When a combat robot's hammer strikes, a slanting brace pulls or pushes with 14 kN at a front corner of the frame, and this part anchors it there. The brace ends in a rod end 12 mm wide at its ball, 9 mm at its eye and 24 mm across with an 8 mm bore, whose upright axis lies 27 mm in front of the frame's face, and it leaves at 24 degrees from straight ahead, toward the robot's middle. Behind that face, an 8 mm thick bar 35 mm wide, lie M6 threads 16 mm deep, 28 mm above and below the rod end's height; two anchors are needed a year.

A rod end held on one side only would bend its bolt, so the block is a fork that takes an M8 bolt in double shear. The slot is 12.1 mm wide for the 12 mm rod end, and each prong is 8 mm high. The bolt bears on them with 14,000 / (2 x 8 x 8) = 110 MPa.

The foot is 74 high, 35 wide and 13 mm thick. Straight ahead the brace pulls with 12.8 kN, and the weakest place is the 11 mm floor behind the slot: 6.4 kN x 18 mm over 706 mm³ is 163 MPa. The side thrust and shocks come on top, so I take 7075-T6, which bears about 500 MPa, rather than 6061 at 240.

The two M6 screws are sunk 8 mm, which leaves 5 mm under their heads. A 25 mm screw then reaches 12 mm into the thread.

The profile is milled with the block on its side, and radii of 5.5 mm in slot and corners suit a stout cutter.

CAD program (build123d, mm):

```python
"""Brace block."""

import math
from build123d import *

OUTER_W = 35
MOUTH = 1
BLOCK_FORK_PLAY = 0.1
BLOCK_H, BLOCK_FOOT_T, BLOCK_NOSE_H, BLOCK_L, BLOCK_SLOT_FROM = 74, 13, 28, 39, 11
BLOCK_PIN, BLOCK_SCREW_Z, BLOCK_SEAT = 27, 28, 5
ROD_END_W = 12
CLEAR = {3: 3.4, 4: 4.5, 5: 5.5, 6: 6.6, 8: 8.2, 10: 10.2}  # close fits on the weapon's shear bolts


def corners_near(sketch, points):
    return [min(sketch.vertices(), key=lambda v: math.dist((v.X, v.Y), p)) for p in points]


def block_outline():
    """Seen from the side, with x straight ahead from the frame's face and y up from the rod end's height."""
    with BuildSketch() as outline:
        Rectangle(BLOCK_FOOT_T, BLOCK_H, align=(Align.MIN, Align.CENTER))
        Rectangle(BLOCK_L, BLOCK_NOSE_H, align=(Align.MIN, Align.CENTER))
        chamfer(outline.vertices().group_by(Axis.X)[-1], 2)
        fillet(corners_near(outline, [(BLOCK_FOOT_T, way * BLOCK_NOSE_H / 2) for way in (-1, 1)]), 5.5)
        with Locations((BLOCK_SLOT_FROM, 0)):
            RectangleRounded(BLOCK_L, ROD_END_W + BLOCK_FORK_PLAY, 5.5, align=(Align.MIN, Align.CENTER), mode=Mode.SUBTRACT)
        chamfer(corners_near(outline, [(BLOCK_L, way * ROD_END_W / 2) for way in (-1, 1)]), MOUTH)
    return outline.sketch


BLOCK_BORE = 11

with BuildPart() as block:
    extrude(block_outline(), amount=OUTER_W / 2, both=True)
    with Locations(Plane((BLOCK_PIN, 0, 0), z_dir=(0, 1, 0))):
        Hole(CLEAR[8] / 2)
    with Locations(*[Plane((BLOCK_FOOT_T, way * BLOCK_SCREW_Z, 0), z_dir=(1, 0, 0)) for way in (-1, 1)]):
        CounterBoreHole(CLEAR[6] / 2, BLOCK_BORE / 2, BLOCK_FOOT_T - BLOCK_SEAT)

result = block.part
```
